- Top skin for the main section of a 2 m unmanned survey boat; 30 a year.
- Datum: seam plane at the transom, on the centreline; x to starboard, y forward, z up.
- Sits on the hull's flat 13 mm flange. The hull inside it is 342 mm half-wide at y 520 and 315 at y 1,250, where the section ends.
- Hatch collar, 316 x 250 mm outside, centred at y 470. Second lid over a clear 310 x 440 mm, centred at y 895; its eight 10 mm nuts stand at x ±173, y 715, 895 and 1,075, and at x 0, y 657 and 1,133. Both lids are set out from the plane z 49.
- Antenna feet 32 x 90 mm at x ±299, y 280, z 25.5, tilted 6 degrees down outboard; two M5 bolts in each, 68 mm apart fore and aft.
- Carrying grips, fore and aft, at x ±286, y 1,130, their forward ends toed in 4 degrees; two M6 screws in each, 132 mm apart: 250 N up on each.
- Bow lock, 16 mm shank, at x 0, y 1,200, on a seat at z 51.
- Stop switch, 22 mm, at (-238, 372). Aerial fittings, 12 mm, at (-150, 95), (-175, 205), (-80, 205) and (-15, 205).
- Sun, salt spray, standing water.

The deck has to shed water yet give two lids a flat seat. I form it to a nominal 3.5 mm from ASA, which stands sunlight, over a plug; thirty a year needs no hard mould. The sides lean in 15 degrees so the skin releases.

The top is cambered. On that curve the lids' outboard edges would lie 6 to 7 mm below the middle, so a flat coaming, 380 x 842 mm, rises to z 49 on 30-degree ramps and serves both. The hatch opening is routed to 320 x 254 mm, which leaves 2 mm round the collar for sealant. The other is cut to its clear 310 x 440 mm.

Grips, antenna feet, switch, lock and aerials each get a flat seat with shallow 12-degree ramps, so they bear evenly and water runs off. The 13 mm rim matches the hull's flange for bonding. Its root has 3.5 mm radius on top and 7 mm below, which keeps the bend at the sheet's nominal 3.5 mm; 1.5 mm on top and none below would make it 4.8 mm thick, and a 3.5 mm sheet only thins there. That still leaves 11 mm of the rim flat. The deck's upper edge is rounded to 10 mm, since at the transom's corners, where the side is lowest, 12 mm would leave next to no straight side between the two bends. The root's underside opens a groove of 5.5 mm² over the hull's flange on each side: I ask the bulkhead's designer to have the sealant fill it there, and the bow deck's designer for the same radii, so that the lines run on across the joint. All holes are drilled in a jig after forming, since a formed hole would not hold its place.

CAD program (CadQuery, mm):

```python
"""Deck."""

import math
import cadquery as cq


def sin(degrees):
    return math.sin(math.radians(degrees))


def cos(degrees):
    return math.cos(math.radians(degrees))


def tan(degrees):
    return math.tan(math.radians(degrees))


SIDES = (-1, 1)
CLEAR = {3: 3.4, 4: 4.5, 5: 5.5, 6: 6.6, 8: 9}  # clearance holes by thread
LENGTH, BEAM = 2000, 720
HULL_WALL, WALL = 4, 3.5
FLANGE = 13
FENDER_OUT = 5
HALF_BEAM = BEAM / 2 - FLANGE - FENDER_OUT
STEM_Y = LENGTH - 2 * (FLANGE + FENDER_OUT)
BEAM_Y, SIDE_R, SIDE_TURN, BOW_R, QUARTER_R = 520, 10000, 4.2, 1900, 20
JOINT_Y, JOINT_GAP = 1250, 3  # where the bow float parts, and the room between the two shells' ends
CAMBER = [(-40, 12, 2), (130, 32, 15), (300, 40, 22), (640, 43, 26), (980, 45, 27), (1320, 51, 32), (1660, 66, 54), (2000, 68, 105)]
TUMBLEHOME, GUNWALE_R = 15, 10  # the upper edge's radius leaves room for the rim's root where the side is lowest, at the transom
DECK_ROOT_R = 3.5  # on top of the rim's root; one wall more below, so that the sheet can follow the bend
PLINTH_H, PLINTH_RAMP, RAMP = 1, 12, 30  # flat seats for the deck fittings
COAMING_Z, COAMING_Y, COAMING_SIZE, COAMING_R = 49, 730, (380, 842), 62
HATCH_Y, HATCH_OPENING = 470, (310, 244)
COVER_Y, COVER_OPENING = 895, (310, 440)
OPENING_R = 28
COAMING_BLEND = 12
UPSTAND_T = 3
UPSTAND_GAP = 2
SCREW_LAP = 18  # the cover's screws stand outside its gasket
COVER_SCREWS = [(s * (COVER_OPENING[0] / 2 + SCREW_LAP), y) for s in SIDES for y in (-180, 0, 180)] + [(0, s * (COVER_OPENING[1] / 2 + SCREW_LAP)) for s in SIDES]
NUT_HOLE = 10.1
HANDLE_PITCH = 132
HANDLE_L = 154
HANDLE_W = 22
HANDLE_HOLES = [(s * HANDLE_PITCH / 2, 0, 0) for s in SIDES]
SIDE_HANDLE, TOE_IN = (286, 1130), 4
AERIAL_AT, STOP_AT = (-150, 95), (-238, 372)
CONNECTORS_AT = [(-175, 205), (-80, 205), (-15, 205)]
COAX_HOLE = 12.5
STOP_HOLE = 22.5
ARCH_Y, ARCH_Z, ARCH_HALF, LEG_ANGLE = 280, 207, 184, 57
FOOT_Z, FOOT_TILT, FOOT_SIZE, FOOT_T, FOOT_PITCH = 25.5, 6, (32, 90), 4, 68
LEG_L = (ARCH_Z - FOOT_Z - FOOT_T * cos(FOOT_TILT)) / sin(LEG_ANGLE)
FOOT_X = ARCH_HALF + LEG_L * cos(LEG_ANGLE) - FOOT_T * sin(FOOT_TILT)
FOOT = {s: cq.Location((s * FOOT_X, ARCH_Y, FOOT_Z), (0, 1, 0), s * FOOT_TILT) for s in SIDES}
FOOT_HOLES = [(0, s * FOOT_PITCH / 2, 0) for s in SIDES]
LOCK_Y = 1200
LOCK_Z = 51
LOCK_SEAT = cq.Location((0, LOCK_Y, LOCK_Z))
SOCKET_HOLE = 16.1
SOCKET_BACKING = (52, 40)


def sheer_line(inset=0.0, z=0.0, corner=None):
    """The plan of the hull at the seam, drawn in by inset, at height z: tangent arcs for side, bow and nose."""
    def polar(centre, radius, angle):
        return centre + cq.Vector(cos(angle), sin(angle), 0) * radius

    side = cq.Vector(HALF_BEAM - SIDE_R, BEAM_Y, 0)
    bow = polar(side, SIDE_R - BOW_R, SIDE_TURN)
    ahead = STEM_Y - bow.y
    nose_r = (BOW_R**2 - bow.x**2 - ahead**2) / (2 * (BOW_R - ahead))
    nose = cq.Vector(0, STEM_Y - nose_r, 0)
    side_start = math.degrees(math.asin((inset - BEAM_Y) / (SIDE_R - inset)))
    bow_end = math.degrees(math.atan2(nose.y - bow.y, nose.x - bow.x))
    right = [
        polar(side, SIDE_R - inset, side_start),
        polar(side, SIDE_R - inset, (side_start + SIDE_TURN) / 2),
        polar(side, SIDE_R - inset, SIDE_TURN),
        polar(bow, BOW_R - inset, (SIDE_TURN + bow_end) / 2),
        polar(nose, nose_r - inset, bow_end),
    ]
    quarter, waist, shoulder, flare, cheek = [(p.x, p.y) for p in right]
    left = [(-p.x, p.y) for p in right]
    plan = (
        cq.Workplane("XY", origin=(0, 0, z))
        .moveTo(*quarter)
        .threePointArc(waist, shoulder)
        .threePointArc(flare, cheek)
        .threePointArc((0, STEM_Y - inset), left[4])
        .threePointArc(left[3], left[2])
        .threePointArc(left[1], left[0])
        .close()
    )
    return plan.val().fillet2D(corner or QUARTER_R - inset, plan.vertices("<Y").vals())


def camber(y, crown, fall):
    half, low = BEAM / 2, -150
    return (
        cq.Workplane("XZ", origin=(0, y, 0))
        .moveTo(-half, crown - fall)
        .threePointArc((0, crown), (half, crown - fall))
        .lineTo(half, low)
        .lineTo(-half, low)
        .close()
        .val()
    )


def crown_face(body):
    return max((face for face in body.faces().vals() if face.Center().z > 0), key=lambda face: face.Area())


def deck_body(wall):
    """The solid cambered deck from transom to stem, one wall inside the skin."""
    top = cq.Solid.makeLoft([camber(y, crown - wall, fall) for y, crown, fall in CAMBER])
    sides = cq.Solid.makeLoft(
        [sheer_line(wall / cos(TUMBLEHOME) + h * tan(TUMBLEHOME), h, QUARTER_R - wall) for h in (-20, 80)], True
    )
    body = cq.Workplane(obj=sides).intersect(cq.Workplane(obj=top))
    return body.newObject(crown_face(body).Edges()).fillet(GUNWALE_R - wall)


SKIN = deck_body(0)
CROWN = crown_face(SKIN)


def seat(x, y, fore_and_aft=False):
    """The top of a plinth that lies tangent to the deck at x, y."""
    plumb = cq.Edge.makeLine(cq.Vector(x, y, 0), cq.Vector(x, y, 200)).intersect(SKIN.val())
    point = max((v.Center() for v in plumb.Vertices()), key=lambda p: p.z)
    normal = CROWN.normalAt(point)
    along = normal.cross(cq.Vector(1, 0, 0)) if fore_and_aft else cq.Vector(0, 1, 0).cross(normal)
    return cq.Location(cq.Plane(point + normal * PLINTH_H, along, normal))


def rounded_rect(width, height, radius):
    return cq.Sketch().rect(width, height).vertices().fillet(radius).reset()


def plinth(place, size, radius, depth, wall, ramp=PLINTH_RAMP):
    """A flat-topped rise with ramps all round, its top at the place, one wall inside the skin."""
    grown = [(-wall - d, d / tan(ramp) - wall * tan(ramp / 2)) for d in (0, depth)]
    outlines = [
        rounded_rect(size[0] + 2 * g, size[1] + 2 * g, radius + g).moved(cq.Location((0, 0, z)))
        for z, g in grown
    ]
    return cq.Workplane("XY").placeSketch(*outlines).loft(ruled=True).val().moved(place)


def side_handle_seat(side):
    return seat(side * SIDE_HANDLE[0], SIDE_HANDLE[1], True) * cq.Location((0, 0, 0), (0, 0, 1), side * TOE_IN)


def deck_plinths(wall):
    handle = (HANDLE_L + 12, HANDLE_W + 8)
    return [plinth(LOCK_SEAT, [size + 3 for size in SOCKET_BACKING], 18, 4, wall),
            plinth(seat(*STOP_AT), (52, 52), 24, 2, wall),
            plinth(seat(*AERIAL_AT), (48, 48), 22, 2, wall),
            *[plinth(seat(*at), (32, 32), 14, 2, wall) for at in CONNECTORS_AT],
            *[plinth(FOOT[s], (FOOT_SIZE[0] + 8, FOOT_SIZE[1] + 8), 12, 2.2, wall) for s in SIDES],
            *[plinth(side_handle_seat(s), handle, 10, 1.6, wall) for s in SIDES]]


def coaming(wall):
    rise = plinth(cq.Location((0, COAMING_Y, COAMING_Z)), COAMING_SIZE, COAMING_R, 20, wall, RAMP)
    return cq.Workplane(obj=rise).faces(">Z").edges().fillet(COAMING_BLEND - wall)


def raised_deck(wall):
    """The solid deck with its coaming and plinths."""
    body = deck_body(wall).union(coaming(wall))
    return cq.Workplane(obj=body.val().fuse(*deck_plinths(wall)).clean())


def flanged(body, low, high, root, radius, width=FLANGE):
    """A body with a flange between two heights, blended into it at the height root."""
    flange = cq.Solid.extrudeLinear(sheer_line(-width, low), [], cq.Vector(0, 0, high - low))
    brimmed = body.union(cq.Workplane(obj=flange))
    back = [face for face in brimmed.faces("%PLANE").vals() if abs(face.Center().z - root) < 1e-3 and face.innerWires()]
    return brimmed.newObject(back[0].innerWires()[0].Edges()).fillet(radius)


def deck_room():
    """The room under the skin, blended into all that lies below the seam, so that the rim's root is round underneath too."""
    return flanged(raised_deck(WALL), -22, 0, 0, DECK_ROOT_R + WALL, FLANGE + 2)


def deck_shell():
    """The skin above the seam, behind the bow joint."""
    behind_joint = cq.Workplane("XY").box(2 * BEAM, LENGTH, BEAM).translate((0, JOINT_Y - JOINT_GAP / 2 - LENGTH / 2, 0))
    return flanged(raised_deck(0), -WALL / 2, WALL, WALL, DECK_ROOT_R).cut(deck_room()).intersect(behind_joint)


def lid_outline(opening, more=0.0):
    return rounded_rect(opening[0] + 2 * more, opening[1] + 2 * more, OPENING_R + more)


def deck_holes():
    """Diameter and places of the holes that are drilled in the deck."""
    return [(CLEAR[5], [FOOT[s] * cq.Location(p) for s in SIDES for p in FOOT_HOLES]),
            (CLEAR[6], [side_handle_seat(s) * cq.Location(p) for s in SIDES for p in HANDLE_HOLES]),
            (NUT_HOLE, [cq.Location((x, COVER_Y + y, COAMING_Z)) for x, y in COVER_SCREWS]),
            (COAX_HOLE, [seat(*at) for at in (AERIAL_AT, *CONNECTORS_AT)]),
            (SOCKET_HOLE, [LOCK_SEAT]),
            (STOP_HOLE, [seat(*STOP_AT)])]


def deck_openings(gap=UPSTAND_GAP):
    """The hatch's opening clears its upstand by the gap."""
    return cq.Workplane("XY").placeSketch(
        lid_outline(HATCH_OPENING, UPSTAND_T + gap).moved(cq.Location((0, HATCH_Y, 0))),
        lid_outline(COVER_OPENING).moved(cq.Location((0, COVER_Y, 0))),
    )


deck = deck_shell().cut(deck_openings().extrude(2 * COAMING_Z))
for d, places in deck_holes():
    deck = deck.cut(cq.Workplane("XY").pushPoints(places).cylinder(5 * HULL_WALL, d / 2))

result = deck
```
